Design the bare board that carries the electronics of a small quadcopter; 200,000 a year. Datum: craft's centre, y to the tail, mm.
- It drops into a spine with walls 1.2 thick. Their outer faces pass (±5.1, ±11.3), (±9.9, ±6.6), (±11.2, ±3.7), (±13.2, ±1.8) and run straight to nose and tail from the first points.
- Round bosses, 3.5 across, stand at y -26.9 and 30.3.
- It rests on posts at (±8.5, 0) with 1.4 screws, and on ribs of the same height: one under the middle of its nose end, back to y -24, and one from each wall in to x ±3 at y 19.6 and 23.3. Stops lie 1.05 above the ribs.
- Eight motor leads, 0.5 across with their insulation, rise through floor holes at (±7.3, ±5.9), two in each, and must be soldered from above after the board is in.
- Switch: three pins, 0.6 x 0.3, pitch 2.5, across y 26.2.
- Socket: 1.0 pins at (±1.25, 17).
- Video module: 0.5 pins at (±4, -7), (4, 7), (-4, 7.4).

The spine gives little width, so the board follows its inside with a 0.3 mm gap, 7.2 mm wide along nose and tail, and is cut off straight at 22.4 mm in the middle. It ends at y -24.8 and 28, just short of the two bosses. FR4 of 0.8 mm leaves 0.25 mm under the stops.

The motor leads decide the edge. A board with plain sides would cover the floor holes, so I cut a notch 1.8 mm wide over each. The leads come up through it, loop over and put their stripped ends into eight 0.5 mm holes from the top, where the joint is in sight.

Two more sets of holes clear their pins by 0.2 mm: 1.2 mm for the socket and 0.7 mm for the video module, whose one offset pin lets it fit one way only. The switch gets 0.8 mm holes and the screws 1.7 mm. The outline is routed and the holes drilled with the board's usual etching.

The model, in build123d:

```python
"""Flight board."""

from functools import cache
from build123d import *

WIDTH = 77
LENGTH = 69
WALL = 1.2
QUADRANTS = ((1, -1), (-1, -1), (-1, 1), (1, 1))  # front left, front right, rear right, rear left
ROTOR_X, ROTOR_Y = 21.8, 17.5
SPINE_W = 10.2
SPINE_FLARE = ((SPINE_W / 2, 11.3), (9.9, 6.6), (11.2, 3.7), (13.2, 1.8))
SPINE_BLEND, EAR_X, EAR_D = 2.5, 15.6, 3.6
CLEAR_D = 1.7
LEAD_HOLE_AT = 9.4
BOARD_T, BOARD_GAP, BOARD_HALF_W, BOARD_FRONT, BOARD_REAR = 0.8, 0.3, 11.2, -24.8, 28
BOARD_SCREWS = ((8.5, 0), (-8.5, 0))
MOTOR_PADS, MOTOR_PAD_D, BOARD_NOTCH_W = ((8.4, 2.6), (6.6, 2.8)), 0.5, 1.8  # plus and minus, in each quadrant
SWITCH_Y = 26.2
SWITCH_PITCH = 2.5
SWITCH_HOLE_D = 0.8
SWITCH_PINS = [(k * SWITCH_PITCH, SWITCH_Y) for k in (1, 0, -1)]
SOCKET_Y = 17
CONTACT_PITCH = 2.5
SOCKET_HOLE_D = 1.2
SOCKET_PINS = [(k * CONTACT_PITCH / 2, SOCKET_Y) for k in (1, -1)]
VIDEO_PINS = [(4, 7), (4, -7), (-4, -7), (-4, 7.4)]
VIDEO_HOLE_D = 0.7


def fourfold(*points):
    """The points with their mirror images about both centre lines."""
    return sorted({(sx * x, sy * y) for x, y in points for sx, sy in QUADRANTS})


def arm_frame(sx, sy):
    """x runs from the middle of the craft to the rotor of that quadrant."""
    return Plane((0, 0, 0), x_dir=(sx * ROTOR_X, sy * ROTOR_Y, 0), z_dir=(0, 0, 1))


ARMS = [arm_frame(*q).location for q in QUADRANTS]


@cache
def spine_plan(inset=0):
    """The spine from wall to wall, with its scalloped middle and two ears."""
    quarter = [(SPINE_W / 2, LENGTH / 2 + 2), *SPINE_FLARE, (EAR_X, EAR_D / 2)]
    side = quarter + [(x, -y) for x, y in reversed(quarter)]
    with BuildSketch() as plan:
        Polygon(*reversed(side + [(-x, -y) for x, y in side]), align=None)
        fillet([v for v in plan.vertices() if abs(v.Y) < LENGTH / 4 and abs(v.X) < EAR_X - 1], SPINE_BLEND)
        with Locations((EAR_X, 0), (-EAR_X, 0)):
            Circle(EAR_D / 2)
        if inset:
            offset(amount=-inset)
        Rectangle(2 * SPINE_FLARE[-1][0] if inset else WIDTH, LENGTH - (2 * WALL if inset else WALL), mode=Mode.INTERSECT)
    return plan.sketch


def board_holes():
    """Every hole of the board that takes a screw, a lead or a pin: (x, y, diameter)."""
    return [*((x, y, CLEAR_D) for x, y in BOARD_SCREWS),
            *((x, y, MOTOR_PAD_D) for x, y in fourfold(*MOTOR_PADS)),
            *((x, y, VIDEO_HOLE_D) for x, y in VIDEO_PINS),
            *((x, y, SWITCH_HOLE_D) for x, y in SWITCH_PINS),
            *((x, y, SOCKET_HOLE_D) for x, y in SOCKET_PINS)]


@cache
def board_plan():
    with BuildSketch() as plan:
        add(spine_plan(WALL + BOARD_GAP))
        with Locations((0, (BOARD_FRONT + BOARD_REAR) / 2)):
            Rectangle(2 * BOARD_HALF_W, BOARD_REAR - BOARD_FRONT, mode=Mode.INTERSECT)
        fillet(plan.vertices().filter_by(lambda v: abs(v.Y) > 20), 1)
        # a notch over each hole in the floor, where a motor's leads come round to the top
        with Locations([arm * Pos(LEAD_HOLE_AT + BOARD_NOTCH_W / 2, 0) for arm in ARMS]):
            SlotCenterToCenter(BOARD_NOTCH_W, BOARD_NOTCH_W, mode=Mode.SUBTRACT)
    return plan.sketch


@cache
def make_flight_board():
    with BuildPart() as board:
        extrude(board_plan(), amount=BOARD_T, dir=(0, 0, 1))
        for x, y, d in board_holes():
            with Locations((x, y, BOARD_T)):
                Hole(d / 2)
    return board.part


result = make_flight_board()
```
